The rear of a 1.3 kg indoor robot rests on one small swivelling roller, which is your part. Take the middle of its pin as datum.

The pin is steel, 2 mm across with ridges up to 2.15 mm, fixed at both ends and level, 6.5 mm above the floor. The roller turns on it in a slot that is 5.1 mm wide at its narrowest. The slot's roof lies 7.3 mm above the pin, and its end walls 6.9 mm to one side and 6.6 mm to the other.

Running load is about 5 N at 0.5 m/s. A hand leaning on the back of the robot's head raises it to 50 N. The roller also pivots on the spot whenever the robot turns. Nobody will oil it. We need 10,000 a year.

Acetal runs dry on steel, and moulding gives the whole shape in one shot.

The pin's height fixes the diameter at 13 mm. A width of 4.5 mm leaves 0.3 mm on each side in the slot. Both edges are rounded by 1.8 mm, so only a band 0.9 mm wide touches a flat floor and the roller scrubs little as it pivots.

The bore is 2.2 mm and clears even the pin's ridges. At 50 N the bearing pressure is 50 / (2 x 4.5) = 5.6 MPa, which acetal bears easily.

A ring groove 0.95 mm deep in each face leaves a 2.6 mm web between hub and rim. Without the grooves the roller would be a solid 4.5 mm lump that sinks as it cools.

The model, in CadQuery:

```python
"""Caster roller, about the middle of its pin. The pin, level in use, stands along z here."""

import cadquery as cq

SIDES = (1, -1)  # the roller's two faces, along z
ROLLER_D, ROLLER_W = 13, 4.5
ROLLER_PIN = (2, 12)  # ISO 8745 grooved pin


def turned(points):
    return cq.Workplane("XZ").polyline(points).close().revolve(360, (0, 0, 0), (0, 1, 0))


roller = (
    cq.Workplane("XY")
    .circle(ROLLER_D / 2)
    .extrude(ROLLER_W / 2, both=True)
    .edges("%CIRCLE and (>Z or <Z)")
    .fillet(1.8)
    .faces(">Z")
    .workplane(origin=(0, 0, 0))
    .hole(ROLLER_PIN[0] + 0.2)
)
for s in SIDES:
    roller = roller.cut(turned([(2.5, s * ROLLER_W / 2), (2.8, s * 1.3), (3.9, s * 1.3), (4.2, s * ROLLER_W / 2)]))

result = roller
```
